Where the lead leaves a small servo's case, a pull or a bend must not reach the solder joints inside. Design the piece that sees to this.

Datum: the lead's centre where it crosses the outside of the case, x outward. The lead is three bonded PVC wires side by side, each 1.2 mm. It passes a wall 1.1 mm thick through a notch 5.0 mm wide and 2.6 mm high, split by the case's seam, so the piece can be laid in before the case closes. The upper half of the case stands up to 0.11 mm proud of the lower one. Inside, a circuit board's edge begins 3 mm from the outer face, and a screw post stands on each side of the notch, with 6.0 mm between the two. Outside, nothing may reach beyond 6 mm.

The lead gets tugged and bent in every direction when models are serviced. Dry use, 200,000 pieces a year.

I mould a soft TPE straight onto the lead, in a grade that bonds to PVC. The lead lies along the parting, and the passage is 0.2 mm smaller than the ribbon each way, so the melt also squeezes it.

The neck is 5.0 by 2.8 mm in a notch 2.6 high, so the closed case pinches it by 0.2. An inner flange, 5.8 by 3.9 and 0.9 thick, is larger than the notch all round and takes an outward pull on the wall. It ends 2.1 mm inside, short of the board, and its width goes between the screw posts with 0.1 a side. A 6.2 by 3.7 collar takes an inward push and covers the notch. It starts 0.14 outside the datum, to clear the proud upper half.

From the collar a sleeve tapers from 5.8 by 3.3 to 5.0 by 2.8 mm and ends 5.3 mm out. It gets softer towards its tip, which spreads a bend along the wires. The gate is on the inner flange, out of sight.

CAD program (CadQuery, mm):

```python
"""Strain relief. Moulded onto the lead, in a grade that bonds to its PVC. Origin: where the lead crosses the outside of the case; it leaves along +x."""

from math import radians, tan
import cadquery as cq

LOWER_SEAM, UPPER_SEAM = 6.3, 19.3
WALL = 1.1
DRAFT = 0.5
LEAD_IN = 0.3
BLEND_R = 0.4
WIRE_D = 1.2
COLLAR, COLLAR_T, COLLAR_R, COLLAR_EDGE_R = (6.2, 3.7), 1.2, 0.7, 0.15
SLEEVE_ROOT, SLEEVE_TIP, SLEEVE_OUT = (5.8, 3.3), (5.0, 2.8), 5.3
LEAD_GRIP = 0.2
PASSAGE = (3 * WIRE_D - LEAD_GRIP, WIRE_D - LEAD_GRIP)
NECK, FLANGE, FLANGE_T, NECK_PLAY = (5.0, 2.8), (5.8, 3.9), 0.9, 0.03


def lean(height):
    """How far a drafted wall moves over that height."""
    return height * tan(radians(DRAFT))


def rounded(size, radius):
    """A rectangle with rounded corners."""
    return cq.Sketch().rect(*size).vertices().fillet(radius)


outside, inside = lean(UPPER_SEAM - LOWER_SEAM) + NECK_PLAY, -WALL - 2 * NECK_PLAY
collar = (
    cq.Workplane("YZ", origin=(outside, 0, 0))
    .placeSketch(rounded(COLLAR, COLLAR_R))
    .extrude(COLLAR_T)
    .faces("<X or >X")
    .edges()
    .fillet(COLLAR_EDGE_R)
)

sleeve_length = SLEEVE_OUT - outside - COLLAR_T
sleeve = (
    cq.Workplane("YZ", origin=(outside + COLLAR_T, 0, 0))
    .placeSketch(
        rounded(SLEEVE_ROOT, COLLAR_R),
        rounded(SLEEVE_TIP, COLLAR_R).moved(cq.Location((0, 0, sleeve_length))),
    )
    .loft()
    .faces(">X")
    .edges()
    .fillet(BLEND_R)
)

# Neck and inner flange
neck = (
    cq.Workplane("YZ", origin=(inside, 0, 0))
    .placeSketch(rounded(NECK, LEAD_IN))
    .extrude(outside - inside)
)
flange = (
    cq.Workplane("YZ", origin=(inside, 0, 0))
    .placeSketch(rounded(FLANGE, COLLAR_R))
    .extrude(-FLANGE_T)
)

passage = cq.Workplane("YZ").slot2D(*PASSAGE).extrude(SLEEVE_OUT, both=True)

result = collar.union(sleeve).union(neck).union(flange).cut(passage)
```
